This upright column slides 660 mm up and down in a travelling carriage and carries a gripper on a plate welded to its lower end. Heights count from that end: 1140 mm rails on two opposite faces, centred at 688, with nine M5 screws each from 178 at 120 mm pitch; on the rear face a rack with six M6 screws from 560.5 at 125 mm pitch, 34 mm right of centre, and two stop blocks at 73 and 1208, 15 mm left of centre, each on four M8 screws spaced 32 by 56; and on the front face M25 cable glands at 68 and 758, with the lines running inside between them. Gripper and pallet weigh 61 kg and push sideways with 630 N, 0.7 m below the guides, when the carriage brakes; ten a year.

The column moves on two axes, so its weight counts twice, and cables must run inside it. A square aluminium tube gives four flat faces for rails, rack and glands, and a channel for the lines. It is 6061-T6, 100 × 100 × 8 mm, sawn to 1266 mm, then drilled and tapped; it weighs about 10 kg, where steel of the same section would weigh 29 kg.

Hard braking bends it with 630 N × 0.7 m = 440 N m. On a section modulus of 84,000 mm³ that is about 5 MPa, and the load moves about 0.3 mm, counting the bend between the guides, which stand 235 mm apart. Stiffness is ample for a gripper.

The 8 mm wall comes from the threads. It gives the M8 screws of the stop blocks one diameter of grip and the M5 rail screws more than eight turns, with no inserts. The length covers the rails and leaves 118 mm below them, where the lower stop block and gland sit.

CAD program (CadQuery, mm):

```python
"""Ram. Its lower end lies at z = -328, so add 328 to z for heights from that end; the rear face looks to +y, and +x is right as seen from the front."""

import cadquery as cq


def row(count, pitch, middle=0):
    """Evenly spaced places about a middle."""
    return [middle + (k - (count - 1) / 2) * pitch for k in range(count)]


def grid(xs, ys):
    return [(x, y) for x in xs for y in ys]


def shifted(points, x, y):
    return [(x + u, y + v) for u, v in points]


SERVO_GEARING_HOLE_Y = 8
GLAND_D = 25
RAM_W, RAM_H, RAM_WALL, RAM_R = 100, 100, 8, 2
RAM_LOW = -328
RAM_TOP = 938
RAM_RAIL_Z = 360
RAM_RAIL_HOLES = row(9, 120, -30)
RAM_RACK_X = 26
RAM_RACK_Z = 545
RAM_RACK_HOLES = row(6, 125)
FINGER_X, FINGER_ZS, FINGER_SCREWS = -15, (880, -255), grid(row(2, 32), row(2, 56))
RAM_CABLE_ZS = (430, -260)


def tube(w, h, wall, r, z0, z1):
    base = cq.Workplane("XY", origin=(0, 0, z0))
    inside = base.rect(w - 2 * wall, h - 2 * wall).extrude(z1 - z0)
    return base.rect(w, h).extrude(z1 - z0).edges("|Z").fillet(r).cut(inside)


rail = [(0, RAM_RAIL_Z + z) for z in RAM_RAIL_HOLES]
rack = [(RAM_RACK_X + SERVO_GEARING_HOLE_Y, RAM_RACK_Z + z) for z in RAM_RACK_HOLES]
fingers = [p for z in FINGER_ZS for p in shifted(FINGER_SCREWS, FINGER_X, z)]
ram = (
    tube(RAM_W, RAM_H, RAM_WALL, RAM_R, RAM_LOW, RAM_TOP)
    .cut(cq.Workplane("YZ").pushPoints(rail).circle(5 / 2).extrude(RAM_W, both=True))
    .cut(cq.Workplane("XZ").pushPoints(rack).circle(6 / 2).extrude(-RAM_H))
    .cut(cq.Workplane("XZ").pushPoints(fingers).circle(8 / 2).extrude(-RAM_H))
    .cut(cq.Workplane("XZ").pushPoints(grid([0], RAM_CABLE_ZS)).circle(GLAND_D / 2).extrude(RAM_H))
)

result = ram
```
